The mast of a mobile wrapping machine guides a film carriage through 1,630 of lift. 300 a year, indoors. Datum: the machine's centre plane; x to the rear of the drive axle, z from the floor.
- Four 40 mm guide rollers run at x 165.5, on axles 166 apart in height, 40 to 52 either side of centre. Side pads reach 65.7. Their 60 wide slide leaves to the rear; its ends reach z 145 and 1,985.
- A lift chain circulates inside on 75 mm sprockets at x 85; the upper shaft, 24 mm where it passes the walls, crosses at z 1,930.
- Steel cheeks 142 apart hold the foot up to z 558. Plates at the head, a control box and a cable duct attach to the sides by M8 screws, and a plate closes each end by M6 screws.
- Cables to 9 mm must rise clear of the chain. They enter the front at z 285 and, by M16 glands, at z 535; side exits lie on the left at z 1,282 and 1,864, and on the right, which is +y, at z 1,760.
- Two M12 limit switches enter the right side at x 114, z 236 and 1,878. Two 5 mm pins a side, at x 95.5, z 1,838 and 1,983, place the head plates. Two M4 screws at z 1,888 hold a plate on the front.
- Loads: 628 N, 245 behind the rollers; 150 N of film pull sideways, 360 behind the mast's front and 1,400 above the cheeks.
- Limits: z 130 to 2,050.

Tracks, fixing slots and a cable space run the whole height, so they belong in the section. At 300 a year, about 560 m of profile justifies a die. Each 1,860 length is then sawn, drilled and tapped in a jig.

The section is 175 x 140 with 4 mm outer walls. Its roller tracks are 41 wide, for 1 mm of play. The rear opening is 68, which leaves 4 either side of the slide.

An open section twists easily, so the front is a closed chamber, 19 deep inside, that also takes a thin cable; the others have room along the side walls. By estimate, 150 N at 360 twists it by half a degree over 1,400; the pull bends the mast by only 0.2 mm.

Two T-slots a side, with 8.2 openings, take M8 nuts at any height, so most attached parts need no holes. Four ports behind them are tapped M6 at each end. Holes of 27 pass the head shaft. At 140 wide the mast leaves 1 mm a side for shims between the cheeks.

The model, in FreeCAD:

```python
"""Mast."""

import FreeCAD as App
import Part
from FreeCAD import Vector

mast_front, mast_rear, mast_half, mast_low, mast_top, mast_wall = 15, 190, 70, 135, 1995, 4
slot_xs = (58, 133)
flute_xs = (95.5, 160)
port_y = 51.5
track = (145, 186)
shaft_at = (85, 1930)
head_pins = [(sum(slot_xs) / 2, z) for z in (1838, 1983)]
limit_x = 114
limit_zs = (236, 1878)
front_screws = (38, 1888)
mast_entry, panel_entry, encoder_entry, motor_exit = (28, 285), (95, 1282), (95, 1864), (88, 1760)
gland_y = 40
gland_z = 535
X, Y, Z = Vector(1, 0, 0), Vector(0, 1, 0), Vector(0, 0, 1)
both = (-1, 1)


def outline(points):
    """A face at the mast's foot through (x, y)."""
    corners = [Vector(x, y, mast_low) for x, y in points]
    return Part.Face(Part.makePolygon(corners + corners[:1]))


def rods(d, points, way, length):
    return [Part.makeCylinder(d / 2, length, Vector(*point), way) for point in points]


def mast_section():
    """The extrusion's outline and its cable duct: T-slots 8, a shallow flute behind each, roller tracks at the rear, screw ports behind the slots."""
    face, inner = mast_half, mast_half - mast_wall
    slot = ((-4.1, 0), (-4.1, 3), (-8.25, 3), (-8.25, 10), (8.25, 10), (8.25, 3), (4.1, 3), (4.1, 0))
    flute = ((-4, 0), (-3, 0.8), (3, 0.8), (4, 0))
    slots = [(x + u, face - d) for pair in zip(slot_xs, flute_xs) for x, shape in zip(pair, (slot, flute)) for u, d in shape]
    a, b = slot_xs
    half = [(mast_front, 56), (mast_front + 18, face), *slots, (mast_rear - 3, face), (mast_rear, face - 3), (mast_rear, 34), (track[1], 34), (track[1], inner), (track[0], inner), (track[0], 36), (track[0] - 4, 36),
            (track[0] - 4, 46), (b - 6, 46), (b - 6, 57), (b - 11.5, 57), (b - 11.5, inner), (a + 11.5, inner), (a + 11.5, 57), (a + 6, 57), (a + 6, 46), (a - 6, 46), (a - 6, 57), (41, 57)]
    duct = [(mast_front + mast_wall, 54), (34.5, inner), (46.5, inner), (46.5, 60.5), (38, 60.5)]
    return [half + [(x, -y) for x, y in half[::-1]], duct + [(x, -y) for x, y in duct[::-1]]]


mast_ports = [(x, s * port_y) for x in slot_xs for s in both]

rim, duct = mast_section()
length = mast_top - mast_low
mast = outline(rim).extrude(Z * length)
mast = mast.cut(outline(duct).extrude(Z * length))
mast = mast.cut(rods(5, [(*q, mast_low) for q in mast_ports], Z, length))
for z, way in ((mast_low, Z), (mast_top, Z * -1)):
    mast = mast.cut(rods(6, [(*q, z) for q in mast_ports], way, 18))
for s in both:
    mast = mast.cut(rods(27, [(shaft_at[0], s * mast_half, shaft_at[1])], Y * -s, mast_wall))
    mast = mast.cut(rods(5, [(x, s * mast_half, z) for x, z in head_pins], Y * -s, mast_wall))
mast = mast.cut(rods(24, [(mast_front, s * mast_entry[0], mast_entry[1]) for s in both], X, 26))
for d, depth in ((16, mast_wall), (14, 26)):
    mast = mast.cut(rods(d, [(mast_front, s * gland_y, gland_z) for s in both], X, depth))
mast = mast.cut(rods(4, [(mast_front, s * front_screws[0], front_screws[1]) for s in both], X, mast_wall))
for d, (x, z) in ((20, panel_entry), (14, encoder_entry)):
    mast = mast.cut(rods(d, [(x, -mast_half, z)], Y, mast_wall))
for d, z in zip((12, 14), limit_zs):
    mast = mast.cut(rods(d, [(limit_x, mast_half, z)], Y * -1, mast_wall))
mast = mast.cut(rods(20, [(motor_exit[0], mast_half, motor_exit[1])], Y * -1, mast_wall))

result = mast.removeSplitter()
Part.show(result)
```
